Under each jaw of a gripper a small M2 spindle sets the position of a switch target, and this part must lock the spindle once it is set, yet leave its 1.5 mm hex socket within reach from the jaw's end. It sits in a pocket 9.6 mm wide and 5.2 mm high; measured from the pocket's end wall, the spindle's 3.8 mm head ends at 12.5 mm, 2.1 mm to one side of the middle, and an M2.5 x 20 screw threads into the wall 2.1 mm to the other side, both 2.7 mm below the roof. An inductive switch looks up from 7.2 mm below the roof at 15 mm from the wall and must not respond to it, and the pocket ends at 21.5 mm; 3,000 are made a year.

One screw has to press on a head 4.2 mm beside it, so the holder is a small bridge. The screw draws it against the spindle's head and clamps the spindle against the pocket's wall. That off-centre pull would tip it, so it is 9.5 mm wide in the 9.6 mm pocket, whose walls keep it square.

It stands right above the switch. Steel there could trigger it, while aluminium shortens an inductive switch's range a good deal, so I mill it from 7075-T6 bar, which also bears the screw's pressure.

At 4.5 mm long it ends 17 mm from the wall, and the screw's head stays inside the pocket. A 2.9 mm hole passes the M2.5 screw. The 2.2 mm hole in front of the spindle lets the key through but is much smaller than the 3.8 mm head, so the head keeps its bearing face.

The model, in CadQuery:

```python
"""Cam holder. Bears on the spindle's head; the lock screw draws it tight. Its screws run along Z.

Z = 0 is the face on the spindle's head, 12.5 mm from the pocket's end wall; +Z points to the jaw's end.
"""

import cadquery as cq

LEAD_IN = 0.3
CAM_Y = 2.1
SPINDLE_HOLE = 2.2
LOCK_HOLE = 2.9
HOLDER_L, HOLDER_W, HOLDER_H = 4.5, 9.5, 4.7  # the pocket's walls keep it square

holder = (
    cq.Workplane("XY")
    .box(HOLDER_W, HOLDER_H, HOLDER_L, centered=(True, True, False))
    .faces("<Z")
    .edges()
    .chamfer(LEAD_IN)
)
holder = (
    holder.faces(">Z")
    .workplane(origin=(0, 0, 0))
    .pushPoints([(CAM_Y, 0)])
    .cskHole(LOCK_HOLE, LOCK_HOLE + 2 * LEAD_IN, 90)
)
holder = (
    holder.faces(">Z")
    .workplane(origin=(0, 0, 0))
    .pushPoints([(-CAM_Y, 0)])
    .cskHole(SPINDLE_HOLE, SPINDLE_HOLE + 2 * LEAD_IN, 90)  # way for the spindle's key
)

result = holder
```
